This is the underside of each of the three boxes of a crawling robot, 15 a year. It closes the box, carries the electronics and may land on the edge of a step with the whole robot, 95 N, on it.

Positions are from the middle of the box, x forward, y left:

- Outline of the box: 104 x 254 mm.
- End walls, every box: M2.5 threads at y = ±123, x = ±12 and ±36.
- Drive board, every box: M3 standoffs at x = -33 and 0, y = 46 and 114.
- Control board, middle box: M3 standoffs at x = -33 and 0, y = -113.5 and -68.5.
- Battery hood, middle box: M3 standoffs at x = -16, y = -45.2 and 37.2.
- Battery, middle box: a lithium-ion pack, 38 x 70 mm, stands directly on the plate, its middle at x = -16, y = -4.
- Feet of the long walls: M3 nuts at y = -85, 0 and 85, at x = 41.8, -41.8 or both, depending on the box.

The three boxes ask for different holes, but at 15 plates a year three drawings are a nuisance and an unused hole costs almost nothing. So one plate carries every pattern: eight 2.9 mm holes for M2.5 and sixteen 3.4 mm holes for M3.

It is laser cut from 5052-H32. The load that settles the thickness is the step's edge. If 95 N lies along the middle of the 100 mm span, the bending moment is 95 x 100 / 4 = 2,400 N mm. Less the four holes on that line, 224 mm of 1.5 mm sheet carries it at about 28 MPa, far below what this alloy yields at. A sharp corner of rubble will dent it locally, which is acceptable except under the battery. There the brief stands the pack directly on the plate, with no gap, and a dent would press on lithium-ion cells. So the hood's designer is asked to move the 3 mm foam pad from between the pack and its hood to beneath the pack. Squeezed to 2 mm there, it holds the pack that far off the plate: beside the pad a shallower dent doesn't reach the pack, and under the pad a dent meets foam first. The hood keeps its shape, and so does the plate, which has no hole beneath the pack. The pad must move before the robot is built: until it has, any dent there presses on the cells. A plate that is dented there is replaced, and the pack checked, before the robot runs again.

All screws enter from below, so the standoffs and nuts inside need no access from above. The outline is broken by 0.2 mm on both faces, and the holes on the underside only.

The model, in build123d:

```python
"""Floor."""

from build123d import *

CLEAR = {2.5: 2.9, 3: 3.4, 4: 4.5}
BOX_X = 104
BOX_Y = 254
FLOOR_T = 1.5
END_T = 8
SHEET_EDGE = 0.2  # breaks the cut edges of lid and floor
EDGE_HOLES = (-36, -12, 12, 36)  # along each edge of an end wall
EDGE_Y = (BOX_Y - END_T) / 2
BOX_SCREW = 2.5
LIP_SCREWS, LIP_SCREW_IN = (-85, 0, 85), 10.2  # the lip at the foot of a long wall is screwed to the floor
POST_X = (-33, 0)  # the standoffs stand between the wall's lip and the motors
DRIVE_AT = (-22, 80)
DRIVE_POST_Y = (-34, 34)
CONTROL_AT = (-8, -84.5)
CONTROL_POST_Y = (-29, 16)
BATTERY = (38, 70, 56)
BATTERY_AT = (-16, -4)
HOOD_T = 2
HOOD_PLAY = 0.7
HOOD_SCREW_Y = BATTERY[1] / 2 + HOOD_PLAY + HOOD_T + 3.5


def board_holes(middle, rows):
    return [(x - middle[0], y) for x in POST_X for y in rows]


DRIVE_HOLES, CONTROL_HOLES = board_holes(DRIVE_AT, DRIVE_POST_Y), board_holes(CONTROL_AT, CONTROL_POST_Y)


def lid_holes():
    return [(x, side * EDGE_Y) for side in (-1, 1) for x in EDGE_HOLES]


def posts(middle, holes):
    return [(middle[0] + x, middle[1] + y) for x, y in holes]


def hood_posts():
    return posts(BATTERY_AT, [(0, -HOOD_SCREW_Y), (0, HOOD_SCREW_Y)])


def lip_screws(side):
    return [(side * (BOX_X / 2 - LIP_SCREW_IN), y) for y in LIP_SCREWS]


def floor_holes():
    return posts(DRIVE_AT, DRIVE_HOLES) + posts(CONTROL_AT, CONTROL_HOLES) + hood_posts() + lip_screws(-1) + lip_screws(1)  # one floor serves all modules


with BuildPart() as floor:
    with BuildSketch():
        Rectangle(BOX_X, BOX_Y)
        with Locations(lid_holes()):
            Circle(CLEAR[BOX_SCREW] / 2, mode=Mode.SUBTRACT)
        with Locations(floor_holes()):
            Circle(CLEAR[3] / 2, mode=Mode.SUBTRACT)
    extrude(amount=FLOOR_T)
    outer, inner = floor.faces().filter_by(Plane.XY).sort_by(Axis.Z)
    chamfer(outer.edges() + inner.outer_wire().edges(), SHEET_EDGE)

result = floor.part
```
